This shaft turns a robot's wafer hand over and lets its air tube and sensor lead pass through. Positions run along its axis from the wrist's pivot, forward positive.
- Belt pulley: 18 mm bore, from −34 to −15, held by a set screw
- Bearings, 20 × 32 × 7 mm: from −9 to −2 and from 69 to 76, with a spacer between the inner rings
- A thin M20 × 1 nut, 6 mm thick, clamps both rings from behind
- Dust cap: 24.8 mm bore from 78 to 89; it must not touch
- Hand: 20 mm bore from 90 to 114; its clamp presses on a flat 9 mm above the axis
- Lines: 2 mm and 2.5 mm, in an 11 mm clear liner with 0.5 mm wall
- Load: 1 kg at 325 and the hand's own weight, about 0.85 kg at 200; 5 N m at peak, −10° to 180°
- 200 a year

One kilogram at 325 bends the shaft with 9.81 × 0.2525 = 2.5 N m at the front bearing. The hand's own weight adds 0.85 × 9.81 × 0.1275 = 1.1 N m, which makes 3.5 N m in all. A 20 mm shaft with a 12 mm bore has a section modulus of 683 mm³, so the bending stress there is under 6 MPa. The bore for the lines costs nothing that matters. I turn it from stainless 303, which cuts well and needs no coating.

A 24 mm collar from 76 to 90 does two jobs: the nut pulls the rings against its rear face, and it runs in the dust cap with a 0.4 mm gap. The front bearing seat is 0.01 mm over size. The rear one is 0.02 mm under, so that its ring can slide when the nut is tightened.

The pulley's set screw bears on a flat 0.5 mm deep. A second flat in front lets the clamp fix the hand's angle.

CAD program (FreeCAD, mm):

```python
"""Flip shaft."""

import FreeCAD as App
import Part
from FreeCAD import Vector

LEAD_IN = 0.5
PILOT_PLAY = 0.04
PRESS = 0.02
RING_PRESS = 0.01
FLIP_BEARING = (20, 32, 7)
FLIP_BEARINGS_Y = (-9, 69)
FLIP_COLLAR_D = 24
SHAFT_Y = (-34, 114)
SHAFT_BORE = 12
SHAFT_SEAT_D = 18
SHAFT_FLAT = 9
FLIP_NUT_T = 6
CASE_Y = (90, 195)


def half_section(*points):
    """A turned outline through (diameter, z); a third number chamfers that corner."""
    corners = [Vector(d / 2, 0, z) for d, z, *_ in points]
    outline = []
    for i, (corner, point) in enumerate(zip(corners, points)):
        if len(point) == 3:
            size = point[2]
            for neighbour in (corners[i - 1], corners[(i + 1) % len(corners)]):
                direction = neighbour - corner
                direction.normalize()
                outline.append(corner + direction * size)
        else:
            outline.append(corner)
    return Part.Face(Part.makePolygon(outline + [outline[0]]))


def block(x0, x1, y0, y1, z0, z1):
    return Part.makeBox(x1 - x0, y1 - y0, z1 - z0, Vector(x0, y0, z0))


FLIP_SHOULDER = FLIP_BEARINGS_Y[1] + FLIP_BEARING[2]


def make_flip_shaft():
    """A nut draws both inner rings and their spacer against its collar; the hand is clamped on the flat at its front.

    Z runs forward from the wrist's pivot, and -Y is up.
    """
    (back, front), journal, collar, thread = SHAFT_Y, FLIP_BEARING[0], FLIP_COLLAR_D, FLIP_BEARINGS_Y[0] - FLIP_NUT_T
    section = half_section((SHAFT_BORE, back, LEAD_IN), (SHAFT_SEAT_D - PRESS, back, LEAD_IN), (SHAFT_SEAT_D - PRESS, thread), (journal - PRESS, thread, LEAD_IN), (journal - PRESS, FLIP_BEARINGS_Y[1] - 1),
                           (journal + RING_PRESS, FLIP_BEARINGS_Y[1]), (journal + RING_PRESS, FLIP_SHOULDER), (collar, FLIP_SHOULDER, 0.3), (collar, CASE_Y[0], 0.3),
                           (journal - PILOT_PLAY, CASE_Y[0]), (journal - PILOT_PLAY, front, LEAD_IN), (SHAFT_BORE, front, LEAD_IN))
    shaft = section.revolve(Vector(0, 0, 0), Vector(0, 0, 1), 360)
    shaft = shaft.cut(block(-journal, journal, -journal, FLAT - SHAFT_SEAT_D / 2, back, thread - 1))
    shaft = shaft.cut(block(-journal, journal, -journal, -SHAFT_FLAT, CASE_Y[0] + 0.5, front))
    return shaft


FLAT = 0.5

result = make_flip_shaft()
Part.show(result)
```
